A reception robot's upper arm is a steel link inside a two-part white cover, and this is the half that faces the torso; 1,200 a year serve both arms. From the shoulder axis, with y outward and z up, the torso's flat side lies at y = −2 and the arm turns beside it. A 23 mm shaft comes through and ends in a flange, 46 mm across and 6 mm thick, on the link, whose inner face is at y = 24 near the shoulder and at y = 46 round the elbow, at z = −196. The link has M3 clearance holes at (x, z) = (±13, −100) and (0, 31), and M3 threads at (±19, −196). A servo fills y = 18 to 46 between z = −208 and −163. The outer half meets this one on the plane y = 11 − 0.11z; the shared outline is 102 mm wide at the shoulder and 64 mm at the elbow. Indoor use, touched by visitors, and no screw head may be needed on the torso side at the shoulder.

The cover carries no arm load, so I mould it in ABS with a 2.5 mm wall and paint it white. The tool parts on the same sloping plane as the two halves, and a 2.2 mm deep rebate along the rims takes the outer half's lip.

The side toward the torso is cut flat at y = 0, which leaves 2 mm of running gap. Its inside corner is rounded by 1.25 mm. A 25 mm hole gives the shaft 1 mm all round.

Four bosses reach in to the link, two at y = 24 and two at y = 46. Each holds a 6.5 mm screw well with a 2.5 mm floor, so the heads sit deep and out of sight. The torso covers the place at z = 31, so no screwdriver reaches it from this side. That boss takes a heat-set M3 insert instead, and its screw comes from the outer half.

The model, in FreeCAD:

```python
"""Upper arm inner."""

import math

import FreeCAD as App
import Part
from FreeCAD import Vector

SIDES = (-1, 1)
RIGHT = Vector(1, 0, 0)
WIDE, REAR = 1, 2
UPPER_ARM = (  # about the shoulder axis, y outward
    (-228, 6, 31, 41, 2.2, 2.2), (-223, 17, 22, 49, 2.4, 2.3), (-209, 29, 14, 55, 2.6, 2.3), (-195, 32, 11, 60, 2.6, 2.3),
    (-160, 33, 7, 66, 2.6, 2.2), (-103, 40, 3, 67, 2.5, 2.2), (-72, 45, 1, 65, 2.5, 2.2), (-43, 50, -11, 62, 2.4, 2.2),
    (0, 51, -22, 54, 2.3, 2.2), (35, 41, -19, 41, 2.2, 2.2), (54, 23, -10, 24, 2.2, 2.2), (61, 7, -2, 10, 2.2, 2.2))
PARTING, LEAN = 11, -0.11
THIN_WALL = 2.5
SHELL_DRAFT, DRAFT = 1.5, 0.7  # degrees
SLOPE = math.tan(math.radians(DRAFT))
LIP = 2
UPPER_ARM_LIPS = [(-205, -15)]
CLEAR = {3: 3.4, 4: 4.5, 5: 5.5, 6: 6.6, 8: 9}  # clearance holes by thread
WELL, WELL_FLOOR = {3: 6.5, 4: 8}, 2.5
INSERT_LENGTH = {3: 5, 4: 6}
ARM_X = 176
ELBOW_DROP = 196
UPPER_ARM_SCREWS, ELBOW_SCREWS = [(s * 13, -100) for s in SIDES], [(s * 19, -ELBOW_DROP) for s in SIDES]
TOP_ARM_SCREWS = [(0, 31)]  # from the outer side, since the torso covers the inner
BEAM_X = 128
SHAFT_FACE = 72
SHAFT_NECK = 23
LINK_Y = BEAM_X + SHAFT_FACE - ARM_X
SERVO_Y = 46


def running(steps):
    """The running total of steps, from 0."""
    run = [0]
    for step in steps:
        run.append(run[-1] + step)
    return run


def fair(rows, count=361):
    """Many rows at even steps, on the smooth curve through the given ones."""
    steps = [math.dist(a[:4], b[:4]) for a, b in zip(rows, rows[1:])]
    rates = [[(v - u) / h for u, v in zip(a, b)] for a, b, h in zip(rows, rows[1:], steps)]
    slopes = [*rates, rates[-1]]
    for _ in range(20):
        for k in range(1, len(steps)):
            g, h = steps[k - 1], steps[k]
            slopes[k] = [(h * (3 * p - a) + g * (3 * q - b)) / (2 * (g + h))
                         for p, q, a, b in zip(rates[k - 1], rates[k], slopes[k - 1], slopes[k + 1])]
        slopes[0] = [(3 * p - a) / 2 for p, a in zip(rates[0], slopes[1])]
        slopes[-1] = [(3 * p - a) / 2 for p, a in zip(rates[-1], slopes[-2])]
    run, out = running(steps), []
    for i in range(count):
        s = i * run[-1] / (count - 1)
        k = min(sum(r <= s for r in run), len(steps)) - 1
        t, h = (s - run[k]) / steps[k], steps[k]
        out.append(tuple((1 - t) ** 2 * ((1 + 2 * t) * a + t * h * p) + t * t * ((3 - 2 * t) * b + (t - 1) * h * q)
                         for a, b, p, q in zip(rows[k], rows[k + 1], slopes[k], slopes[k + 1])))
    return out


def value_at(curve, z):
    """The value of a curve of (z, value) at z."""
    low, high = 0, len(curve)
    while low < high:
        middle = (low + high) // 2
        if curve[middle][0] < z:
            low = middle + 1
        else:
            high = middle
    k = min(max(low, 1), len(curve) - 1)
    (z0, v0), (z1, v1) = curve[k - 1], curve[k]
    return v0 + (v1 - v0) * (z - z0) / (z1 - z0)


def contour(column, wall=0):
    """One column of the form as a curve of (z, value), set in square to itself by wall."""
    fine, inward = fair(UPPER_ARM), wall * {WIDE: -1, REAR: 1}.get(column, 0)
    slants = [math.atan2(b[column] - a[column], b[0] - a[0]) for a, b in zip([fine[0], *fine], [*fine[1:], fine[-1]])]
    return [(r[0] - inward * math.sin(a), r[column] + inward * math.cos(a)) for r, a in zip(fine, slants)]


def spline(points, ways):
    """The cubic through points at parameters 0, 1, 2..., with the end derivatives in ways."""
    last = len(points) - 1
    poles = [points[0], points[0] + ways[0] * (1 / 3), *points[1:-1], points[-1] - ways[1] * (1 / 3), points[-1]]
    for _ in range(30):
        for k in range(2, last + 1):
            before = 1 / 4 if k == 2 else 1 / 6
            after = 1 / 4 if k == last else 1 / 6
            poles[k] = (points[k - 1] - poles[k - 1] * before - poles[k + 1] * after) * (1 / (1 - before - after))
    curve = Part.BSplineCurve()
    curve.buildFromPolesMultsKnots(poles, [4] + [1] * (last - 1) + [4], [float(k) for k in range(last + 1)], False, 3)
    return curve.toShape()


def arch(z, half, base, crown, n, slope):
    """Half a section: 2 * half wide at y = base, rising to y = crown, and leaning in by slope."""
    high = crown - base
    lean, turns = min(slope * abs(high), 0.6 * half), [k * math.pi / 200 for k in range(201)]
    rise = [0, *(math.sin(t) ** (2 / n) for t in turns[1:-1]), 0]
    fine = [((half - lean * r) * math.copysign(abs(math.cos(t)) ** (2 / n), math.cos(t)), base + high * r)
            for t, r in zip(turns, rise)]
    run = running([math.dist(a, b) for a, b in zip(fine, fine[1:])])
    across, up = (list(zip(run, values)) for values in zip(*fine))
    points = [Vector(value_at(across, run[-1] * k / 12), value_at(up, run[-1] * k / 12), z) for k in range(13)]
    ways = [Vector(-lean, way * high, 0) * (run[-1] / 12 / math.hypot(lean, high)) for way in (1, -1)]
    return Part.Wire([spline(points, ways), Part.makeLine(points[-1], points[0])])


def skin(wall=0):
    """The rear half of the body, set in by wall. It runs a little past its parting."""
    curves = [contour(column, wall) for column in (WIDE, REAR, REAR + 2)]
    heights = [z for z, _ in curves[0][::18]]
    low, high = UPPER_ARM[0][0] + wall, UPPER_ARM[-1][0] - wall
    sections = []
    for h in heights:
        t = (h - heights[0]) / (heights[-1] - heights[0])
        z = low + t * (high - low)
        half, crown, n = (value_at(curve, z) for curve in curves)
        base = PARTING + LEAN * z + 0.4 + wall / 5
        section = arch(z, half, base, crown, n, math.tan(math.radians(SHELL_DRAFT)))
        sections.append(section.rotated(Vector(0, base, z), RIGHT, -DRAFT * ((1 - t) ** 3 - t ** 3)))
    return Part.makeLoft(sections, True, False, False, 8)


def lips(wall, spans):
    """The rebates along both rims for the lips of the other half, between the heights of each span."""
    high, over = LIP + 0.2, 1
    curves = [contour(WIDE, inset) for inset in (wall / 2 - 0.15, wall + 1)]
    strips = []
    for z0, z1 in spans:
        heights = [z0 - over + (z1 - z0 + 2 * over) * k / 20 for k in range(21)]
        for hand in SIDES:
            a, b = ([Vector(hand * value_at(curve, z), PARTING + LEAN * z + 0.3, z) for z in heights] for curve in curves)
            b.reverse()
            outer, inner = Part.BSplineCurve(), Part.BSplineCurve()
            outer.interpolate(a)
            inner.interpolate(b)
            rim = Part.Wire([outer.toShape(), Part.makeLine(a[-1], b[0]), inner.toShape(), Part.makeLine(b[-1], a[0])])
            strips.append(Part.Face(rim).extrude(Vector(0, -high - 0.3, 0)))
    return strips


def beyond():
    """All that lies on the other side of the half's parting."""
    box = Part.makeBox(1000, 500, 1000, Vector(-500, PARTING, -500))
    return box.rotated(Vector(0, PARTING, 0), RIGHT, math.degrees(math.atan(-LEAN)))


def peg(x, z, y0, y1, d, draft=0):
    """A round along y, d across at y0. Toward y1 it opens (draft 1) or narrows (draft -1)."""
    at, way, long = Vector(x, y0, z), Vector(0, math.copysign(1, y1 - y0), 0), abs(y1 - y0)
    if draft:
        return Part.makeCone(d / 2, d / 2 + draft * SLOPE * long, long, at, way)
    return Part.makeCylinder(d / 2, long, at, way)


def eased(room, r):
    """A room whose rearmost face runs into its curved walls with a radius"""
    floor = min(room.Faces, key=lambda f: f.CenterOfMass.y)
    return room.makeFillet(r, [e for e in floor.Edges if not isinstance(e.Curve, Part.Line)])


def insert_bosses(spots, y, size, reach=90):
    """Bosses that end at y in a seat for a heat-set insert, cored down to the wall."""
    far, seat = y - reach, y - (INSERT_LENGTH[size] + 1)
    return [peg(x, z, y, far, size + 4, 1).cut(peg(x, z, y, seat, size + 1)).cut(peg(x, z, seat, far, size + 1, -1))
            for x, z in spots]


def well_bosses(spots, y, size):
    return [peg(x, z, y, y - 100, WELL[size] + 3.4, 1) for x, z in spots]


def wells(spots, y, size):
    """Screw wells from the outside, down to a floor that lies on y."""
    floor = y - WELL_FLOOR
    return [peg(x, z, floor, y - 110, WELL[size], 1).fuse(peg(x, z, y, floor, CLEAR[size])) for x, z in spots]


def upper_arm_body(wall):
    behind = Part.makeBox(1000, 500, 1000, Vector(-500, wall - 500, -500))
    return skin(wall).cut(behind).Solids[0]


def inner_arm_wells():
    return [*wells(UPPER_ARM_SCREWS, LINK_Y, 3), *wells(ELBOW_SCREWS, SERVO_Y, 3)]


def make_upper_arm_inner():
    # a half shell with the rebates of its rim; the inside corner of its flat wall is rounded with half the wall
    shell = upper_arm_body(0).cut(eased(upper_arm_body(THIN_WALL), THIN_WALL / 2))
    shell = shell.cut(beyond())
    shell = shell.cut(lips(THIN_WALL, UPPER_ARM_LIPS))

    # bosses that grow from the inside of the shell's wall
    room = upper_arm_body(THIN_WALL * 0.6).fuse(beyond())
    features = [*well_bosses(UPPER_ARM_SCREWS, LINK_Y, 3), *well_bosses(ELBOW_SCREWS, SERVO_Y, 3),
                *insert_bosses(TOP_ARM_SCREWS, LINK_Y, 3)]
    shell = shell.fuse([solid for feature in features for solid in feature.common(room).Solids]).removeSplitter()

    return shell.cut([*inner_arm_wells(), peg(0, 0, -5, 8, SHAFT_NECK + 2)])


result = make_upper_arm_inner()
Part.show(result)
```
